Outer cover of a robotic mower, 10,000 a year. It floats on four posts, may rise 5 mm and sway, and sheds sun and rain. Coordinates: x along the axle, nose at -y, z from the ground under the axle.

- Posts: rubber sockets 16 mm across, 13 mm high, centred at (±112, -244, 186.5) and (±130, 58, 211).
- Axle housings, 37 mm across, leave at y 0, z 135.
- Wheels begin at x ±258. The deck's rim has a 290 mm radius about (0, -148); the deck's top rises from z 88 there to z 105 within a 215 mm radius. Apart from the knob's bearing, the lid and its cable plug stay below z 201.
- Console on a level face at z 216: panel 156 x 126 mm centred at y 63. Nose and hatch stand round it, with a 94 mm radius about (0, -78) ahead, widening to 235 mm at y 139. Screws of 3.9 mm from below at (±64, 14), (±64, 66), (±68, 113), (0, -138), (±50.5, -74.5).
- Hatch pins, 5 mm, at x ±48, y -88, z 242.
- Height knob, 40 mm, at (0, -31.4), on a bearing ending at z 208.
- Cable grommet, 11 mm hole, at (-22, 60); buzzer opening at (0, 106).

Sun decides the material: ASA keeps its colour and toughness outdoors without paint. One injection moulding with a 3 mm wall carries every seat. The mould parts along the lower edge, and the upright band leans in by 1.5 degrees to draw.

The shell is 450 mm wide, 33 mm short of each wheel, so it can sway. Arches of 27 mm radius leave about 9 mm round the axle housings. The knob's hole leaves only 5 mm round the knob. To the rear there is less: within 3 mm the nose's lower edge meets the deck's rising top, and the hatch's hinge meets the knob, so the sway that way must stay under 2.5 mm.

The console stands in a recess whose floor is level at z 216 and open to the rear, so rain runs off. A collar 5 mm high round the knob's hole keeps that water from the lid, and a low lip locates the panel and keeps water from under it.

Tubes under the roof hold the rubber sockets with a 0.2 mm squeeze a side, and glue keeps them in when the shell is lifted. Two upright ribs support the hatch's pins from below. The sprue enters the recess's floor on the centreline, and its stub stays hidden under the console's nose.

The part in build123d (millimetres):

```python
"""Shell."""

import functools
import math
from build123d import *

WALL = 3
THIN = 2.5
DRAFT = 1
ROOT_R, GATE_POCKET = 0.8, 0.8  # the radius at a rib's root; how far a face is sunk for a gate's vestige
CLEAR = 4.4
AXLE_Z = 135
NOSE_Y = -148
SHELL_R, SHELL_X, SHELL_CHEEK, SHELL_CORNER = 287, 225, 108, 12
SHELL_REAR_Y, SHELL_REAR_R = 143, 1200
SHELL_Z, SHELL_DRAFT, SHELL_EDGE, ARCH_R = 92, 1.5, 2, 27
SHELL_HEM = [(-450, 92), (-400, 92.5), (-354, 97), (-290, 106), (-210, 116), (-60, 130), (160, 146)]  # y, z of the lower edge
HEM_NOTCH = (-173, 122, 10)  # y, top, length
ROOF_X = 236
ROOF = [  # y; z in the middle; x, z at the foot and at the ridge of the crease; z at ROOF_X
    (-450, 112, 81, 103, 82, 103, 28),
    (-420, 134, 90, 126, 91.5, 126.5, 55),
    (-385, 156, 99, 148, 107, 151.5, 87),
    (-345, 175, 107, 168, 122, 174, 128),
    (-295, 193, 114, 187, 136, 196, 160),
    (-235, 211, 119, 205, 145, 213, 180),
    (-150, 227, 121, 219, 147, 224, 194),
    (-40, 231, 121, 226, 147, 230, 205),
    (60, 233, 121, 230, 146, 234, 213),
    (160, 234, 121, 233, 145, 239, 215),
]
RECESS_Z, RECESS_R, RECESS_Y, RECESS_FLARE, RECESS_BANK, RECESS_BLEND = 216, 104, -73, 4, 56, 8
CONSOLE_REAR_Y = 139
HINGE_Y = -88
HINGE_Z = 242
HINGE_W = 90
HINGE_PIN = 5
HATCH_GATE = (50, CONSOLE_REAR_Y - THIN)  # under the hatch's rear edge
NOSE_SCREWS, SPRUE_Y = [(0, -138), (-50.5, -74.5), (50.5, -74.5)], -104
PANEL_W = 156
PANEL_L = 126
PANEL_Y = 63
PANEL_SCREWS = [(x, y) for x in (-64, 64) for y in (14, 66)] + [(-68, 113), (68, 113)]
BUZZER = (0, 106)
CONSOLE_LEAD = (-22, 60)
GROMMET_HOLE = 11
CUTTER_Y = -146
MODULE = 2
KNOB_TEETH = 60
PINION_TEETH = 16
GEAR_PLAY = 0.3
SCREW_OFFSET, SCREW_TURN = 48, 29  # the height screw's distance from the cutter's axis, and its turn about it; its pinion meshes with the knob's gear, and so places the knob
SCREW_X, SCREW_Y = -SCREW_OFFSET * math.sin(math.radians(SCREW_TURN)), CUTTER_Y + SCREW_OFFSET * math.cos(math.radians(SCREW_TURN))
KNOB_Y = round(SCREW_Y + math.sqrt((MODULE * (KNOB_TEETH + PINION_TEETH) / 2 + GEAR_PLAY) ** 2 - SCREW_X ** 2), 1)
KNOB_D = 40
POSTS = [(112, -244, 149.5), (-112, -244, 149.5), (130, 58, 174), (-130, 58, 174)]
BALL_Z = 37
SOCKET_D = 15.6
SOCKET_H = 13


def tan(degrees):
    return math.tan(math.radians(degrees))


def polar(r, degrees):
    return (r * math.cos(math.radians(degrees)), r * math.sin(math.radians(degrees)))


def turned(*profile):
    """A solid of revolution about z, through (r, z)."""
    with BuildPart() as p:
        with BuildSketch(Plane.XZ):
            Polygon(*profile, align=None)
        revolve(axis=Axis.Z)
    return p.part


def peg(d, z0, z1, draft=DRAFT):
    """A round boss or core pin, d across at z0, that narrows toward z1."""
    return turned((0, z0), (d / 2, z0), (d / 2 - abs(z1 - z0) * tan(draft), z1), (0, z1))


def rod(d, z0, z1):
    return peg(d, z0, z1, 0)


def prism(outline, z0, z1, draft=DRAFT):
    """A drafted body that has this outline at z0 and narrows toward z1."""
    with BuildPart() as p:
        extrude(Pos(0, 0, z0) * outline, amount=abs(z1 - z0), dir=(0, 0, 1), taper=draft)
        if z1 < z0:
            mirror(about=Plane.XY.offset(z0), mode=Mode.REPLACE)
    return p.part


def oblong(w, l, r=0):
    with BuildSketch() as s:
        RectangleRounded(w, l, r) if r else Rectangle(w, l)
    return s.sketch


def pad(w, l, r, z0, z1, draft=DRAFT):
    """A block with round corners, w by l at z0, that narrows toward z1."""
    return prism(oblong(w, l, r), z0, z1, draft)


def rib(t, *outline, draft=0.5):
    """A rib in the plane y = 0 with this outline (x, z); it is t thick at the first point's height, its root."""
    xs, root = [x for x, _ in outline], outline[0][1]
    tip = max((z for _, z in outline), key=lambda z: abs(z - root))
    with BuildPart() as p:
        with BuildSketch(Plane.XZ.offset(-t)):
            Polygon(*outline, align=None)
        extrude(amount=2 * t, dir=(0, -1, 0))
        with Locations(((min(xs) + max(xs)) / 2, 0)):
            add(pad(max(xs) - min(xs) + 10, t, 0, root, tip, draft), mode=Mode.INTERSECT)
    return p.part


def on_level(builder, *heights):
    """The edges that the last feature left at these heights."""
    return builder.edges(Select.LAST).filter_by(lambda e: any(all(abs(at.Z - z) < 0.001 for at in (e @ 0, e @ 0.5, e @ 1)) for z in heights))


def under(line):
    """All that lies under a curve through (y, z), seen from the side."""
    with BuildPart() as p:
        with BuildSketch(Plane.YZ.offset(-400)):
            with BuildLine():
                top = Spline(*line) if len(line) > 2 else Line(*line)
                Polyline(top @ 1, (line[-1][0], -50), (line[0][0], -50), top @ 0)
            make_face()
        extrude(amount=800)
    return p.part


def between(rows, y):
    """The row at y, on curves that pass through the given rows and never overshoot them."""
    rates = [[(v - u) / (b[0] - a[0]) for u, v in zip(a, b)] for a, b in zip(rows, rows[1:])]
    slopes = [rates[0], *([2 * p * q / (p + q) if p * q > 0 else 0 for p, q in zip(a, b)] for a, b in zip(rates, rates[1:])), rates[-1]]
    k = max(sum(r[0] < y for r in rows[:-1]) - 1, 0)
    h = rows[k + 1][0] - rows[k][0]
    t = (y - rows[k][0]) / h
    return [(1 + 2 * t) * (1 - t) ** 2 * a + t * (1 - t) ** 2 * h * p + t * t * (3 - 2 * t) * b + t * t * (t - 1) * h * q
            for a, b, p, q in zip(rows[k], rows[k + 1], slopes[k], slopes[k + 1])]


def roof(wall):
    """All that lies under the shell's top: middle panel, two creases and two shoulders."""
    sections = []
    for k in range(15):
        y = ROOF[0][0] + (ROOF[-1][0] - ROOF[0][0]) * (k / 14) ** 1.25
        (_, middle, foot_x, foot, ridge_x, ridge, edge), ahead = between(ROOF, y), between(ROOF, y + 1)
        top_drop, edge_drop = wall * math.hypot(1, ahead[1] - middle), wall * math.hypot(1, ahead[6] - edge, 0.45)
        middle, foot, ridge, edge = middle - top_drop, foot - top_drop * 1.04, ridge - top_drop * 1.04, edge - edge_drop
        with BuildSketch(Plane.XZ.offset(-y)) as section:
            with BuildLine():
                ThreePointArc((-foot_x, foot), (0, middle), (foot_x, foot))
                for side in (1, -1):
                    Line((side * foot_x, foot), (side * ridge_x, ridge))
                    ThreePointArc((side * ridge_x, ridge), (side * (ridge_x + ROOF_X) / 2, (ridge + edge) / 2 + (ridge - edge) / 14), (side * ROOF_X, edge))
                Polyline((ROOF_X, edge), (ROOF_X, 0), (-ROOF_X, 0), (-ROOF_X, edge))
            make_face()
            if wall == WALL:  # the inside corners under the creases
                fillet([section.vertices().sort_by_distance((side * ridge_x, ridge, 0))[0] for side in (1, -1)], WALL)
        sections.append(section.sketch)
    with BuildPart() as p:
        loft(sections)
    return p.part


def shell_plan(inset):
    """A round nose, two cheeks, straight sides and a bowed tail."""
    r, x, tail = SHELL_R - inset, SHELL_X - inset, SHELL_REAR_R - inset
    front, rear = NOSE_Y - math.sqrt(r * r - x * x), SHELL_REAR_Y - SHELL_REAR_R + math.sqrt(tail * tail - x * x)
    with BuildSketch() as s:
        with BuildLine():
            ThreePointArc((-x, front), (0, NOSE_Y - r), (x, front))
            Line((x, front), (x, rear))
            ThreePointArc((x, rear), (0, SHELL_REAR_Y - inset), (-x, rear))
            Line((-x, rear), (-x, front))
        make_face()
        fillet(s.vertices().sort_by(Axis.Y)[:2], SHELL_CHEEK - inset)
        fillet(s.vertices().sort_by(Axis.Y)[-2:], SHELL_CORNER - inset)
    return s.sketch


def horseshoe(r, y, flare, end):
    """A round nose about (0, y) whose sides run back to end, spreading by flare."""
    x0, y0 = polar(r, -flare)
    x1 = x0 + (end - y - y0) * tan(flare)
    with BuildSketch() as s:
        with BuildLine():
            ThreePointArc((-x0, y + y0), (0, y - r), (x0, y + y0))
            Polyline((x0, y + y0), (x1, end), (-x1, end), (-x0, y + y0))
        make_face()
    return s.sketch


def recess(wall):
    """The hollow in which the console stands; it is open to the rear, where the rain runs off."""
    r = RECESS_R + 30 * tan(RECESS_BANK) + wall / math.cos(math.radians(RECESS_BANK))
    with BuildPart() as p:
        add(prism(horseshoe(r, RECESS_Y, RECESS_FLARE, 240), RECESS_Z + 30, RECESS_Z - wall, RECESS_BANK))
        fillet(p.faces().sort_by(Axis.Z)[0].edges().sort_by(Axis.Y)[:-1], RECESS_BLEND + wall)
    return p.part


def band_top(builder):
    """The edges in which the shell's upright band ends above."""
    band = [e for face in builder.faces() if abs(face.normal_at().Z) < 0.1 for e in face.edges()]
    return [e for e in band if band.count(e) == 1 and e.center().Z > SHELL_Z]


@functools.cache
def shell_body(wall):
    """The shell as a solid, or the room within that wall."""
    with BuildPart() as p:
        add(prism(shell_plan(wall - 12 * tan(SHELL_DRAFT)), SHELL_Z - 12 - wall, 260, SHELL_DRAFT))
        add(roof(wall), mode=Mode.INTERSECT)
        if wall < SHELL_EDGE / 2:
            fillet(band_top(p), SHELL_EDGE - wall)
        add(recess(wall), mode=Mode.SUBTRACT)
        if wall == WALL:  # the inside corners, round the recess's nose and along the band
            fillet([e for e in p.edges(Select.LAST) if all(v.Y < 0 and v.Z > RECESS_Z for v in e.vertices())], WALL / 2)
            fillet(band_top(p), WALL / 2)
    return p.part


def shell_hem():
    """What lies under the shell's lower edge, with an arch for each axle housing and, ahead of it, a small notch in each side."""
    with BuildPart() as p:
        add(under(SHELL_HEM))
        with BuildSketch(Plane.YZ.offset(-400)):
            with BuildLine():
                x, z = polar(ARCH_R, 10)
                arch = ThreePointArc((-x, AXLE_Z + z), (0, AXLE_Z + ARCH_R), (x, AXLE_Z + z))
                Polyline(arch @ 1, (x + 30 * tan(10), AXLE_Z + z - 30), (-x - 30 * tan(10), AXLE_Z + z - 30), arch @ 0)
            make_face()
            with Locations(HEM_NOTCH[:2]):
                Trapezoid(HEM_NOTCH[2] + 4, 12, 80, align=(Align.CENTER, Align.MAX))
        extrude(amount=800)
    return p.part


@functools.cache
def make_shell():
    rest = HINGE_Z - HINGE_PIN / 2 - 0.15
    with BuildPart() as p:
        add(shell_body(0))
        add(shell_body(WALL), mode=Mode.SUBTRACT)
        add(shell_hem(), mode=Mode.SUBTRACT)
        for x, y, z in POSTS:  # tubes for the rubber sockets
            low, high, r = z + BALL_Z - SOCKET_H / 2, z + BALL_Z + SOCKET_H / 2, SOCKET_D / 2
            tube = Pos(x, y) * turned((r + 0.5, low), (r + 1.8, low), (r + 2.4, low + 35), (r - 1.7, low + 35), (r - 1.3, high), (r, high), (r, low + 0.5))
            add(tube & shell_body(WALL / 2))
        with Locations((0, KNOB_Y)):  # a collar round the height knob
            add(peg(KNOB_D + 14, RECESS_Z - 1, RECESS_Z + 5))
            fillet(on_level(p, RECESS_Z), ROOT_R)
            add(peg(KNOB_D + 10, RECESS_Z - WALL - 1, RECESS_Z + 6), mode=Mode.SUBTRACT)
        with Locations((0, PANEL_Y)):  # a lip that locates the panel and keeps water from under it
            w, l = PANEL_W - 2 * THIN - 1, PANEL_L - 2 * THIN - 1
            add(pad(w, l, 5, RECESS_Z - 1, RECESS_Z + 3) - pad(w - 3.4, l - 3.4, 3.3, RECESS_Z + 4, RECESS_Z - 2))
        with Locations(*[(s * (HINGE_W / 2 + 3), HINGE_Y) for s in (1, -1)]):  # posts under the hinge's pins
            add(Rot(0, 0, 90) * rib(2.8, (-26, RECESS_Z - 1), (6, RECESS_Z - 1), (5.7, rest), (-6, rest)))
        with Locations((0, KNOB_Y + KNOB_D / 2 + 7)):  # the knob's index mark
            add(pad(1.5, 8, 0, RECESS_Z - 1, RECESS_Z + 5) - Pos(0, -KNOB_D / 2 - 7) * rod(KNOB_D + 11, RECESS_Z - 2, RECESS_Z + 6))
        add(Pos(0, SPRUE_Y) * peg(5.5, RECESS_Z - 1, rest))  # the cropped sprue, hidden under the console's nose
        with Locations((HATCH_GATE[0], HATCH_GATE[1] + 4)):  # a pocket for the vestige of the hatch's gate, which drains to the rear
            add(pad(12, 12, 2, RECESS_Z, RECESS_Z - GATE_POCKET, 30), mode=Mode.SUBTRACT)
        with Locations(*NOSE_SCREWS, *PANEL_SCREWS, BUZZER):
            add(rod(CLEAR, RECESS_Z - WALL - 1, RECESS_Z + 1), mode=Mode.SUBTRACT)
        with Locations(CONSOLE_LEAD):
            add(rod(GROMMET_HOLE, RECESS_Z - WALL - 1, RECESS_Z + 1), mode=Mode.SUBTRACT)
    return p.part


result = make_shell()
```
